- Removable top cover of a clean-room oven; 120 a year. One fitter lifts it off for service.
- Datum: x from the middle, y rearward from the door's face.
- It covers the frame from y = 93 to the rear panel's outer face at y = 1430, and lies flush between the side panels' 1 mm top edges, which end at x = ±426.
- 40 mm frame tubes lie under all four sides and across at y = 760 and 1074.
- M5 threads: x = ±419 at y = 200, 580, 960 and 1340; x = ±180 at y = 116, 760 and 1409.
- A 42.4 mm exhaust tube rises at x = 0, y = 515. A loose collar, 70 mm across, covers the gap round it.
- A light tower stands at x = 392, y = 124, with M4 screws 23 mm to either side and a 12 mm cable bush in the middle.
- It needs an M4 earth stud inside, at x = 380, y = 1180.
- Surface below 60 °C.

Since the frame supports every edge, the roof can be a flat sheet without folds. It is 1 mm DC01, 851 x 1337 mm, cut by laser and powder coated. At 0.851 x 1.337 x 7.85 = 8.9 kg, one person can lift it.

The width leaves 0.5 mm to each side panel. Front and rear edges reach over the sheets below them, so a spill does not run straight into these two joints.

The fourteen M5 screws pass 6.5 mm holes, and the tower's M4 screws 5.5 mm holes, because the threads sit in a welded frame and are never quite in place.

The exhaust tube gets a 50 mm hole, 3.8 mm clear all round. The roof can then be lifted over the tube without scraping it, and the 70 mm collar still covers the gap. The cable bush has a 14 mm hole.

A 4 mm hole takes the pressed-in earth stud, as paint would otherwise insulate the sheet from the frame.

The part in CadQuery (millimetres):

```python
"""Roof. The origin is on the underside, in the middle of the front edge: y = 0 here is y = 93 from the door's face."""

import cadquery as cq

ROOMY = {4: 5.5, 5: 6.5, 6: 8}
CLINCH_HOLE = 4  # for an M4 stud
WIDTH, DEPTH = 900, 1430
SKIN = 1
SIDE_X = WIDTH / 2
FACE_Y = 93  # the face that the door seals on
RETURN = 24  # side panels' flanges round the frame
INFILL = WIDTH - 2 * RETURN - 1  # roof, front plate and rear panels lie between them
GROMMET_X = 380
MAIN_SWITCH_Y = 1280
TUBE = 40
POST_X = SIDE_X - SKIN - TUBE / 2
PLATE_T = 3  # front plate and rear wall of the chamber
FRAME_Y = FACE_Y + PLATE_T
FRONT_Y = FRAME_Y + TUBE / 2
REAR_Y = DEPTH - SKIN - TUBE / 2
ROOF_BEARER_Y = 760
RAIL_HOLES = (-360, -180, 0, 180, 360)  # M5 along each cross rail
TOP_HOLES = (200, 580, 960, 1340)
INNER_ROW = POST_X - 10
TOWER_X = 392
TOWER_Y = 124
TOWER_HOLES = 46
EXHAUST_Y = 515
STUB_HOLE = 50
SIDES = (-1, 1)

QUARTERS = RAIL_HOLES[1::2]
ROOF_SCREWS = [*[(s * INNER_ROW, y) for s in SIDES for y in TOP_HOLES], *[(x, y) for x in QUARTERS for y in (FRONT_Y, ROOF_BEARER_Y, REAR_Y)]]
TOWER = (TOWER_X, TOWER_Y)
TOWER_SCREWS = [(TOWER_X + s * TOWER_HOLES / 2, TOWER_Y) for s in SIDES]
EARTH_STUD = (GROMMET_X, MAIN_SWITCH_Y - 100)

roof = (
    cq.Workplane("XY")
    .box(INFILL, DEPTH - FACE_Y, SKIN, centered=(True, False, False))
    .faces(">Z")
    .workplane(origin=(0, -FACE_Y, 0))
    .pushPoints(ROOF_SCREWS)
    .hole(ROOMY[5])
    .pushPoints(TOWER_SCREWS)
    .hole(ROOMY[4])
    .pushPoints([TOWER])
    .hole(14)
    .pushPoints([EARTH_STUD])
    .hole(CLINCH_HOLE)
    .pushPoints([(0, EXHAUST_Y)])
    .hole(STUB_HOLE)
)

result = roof
```
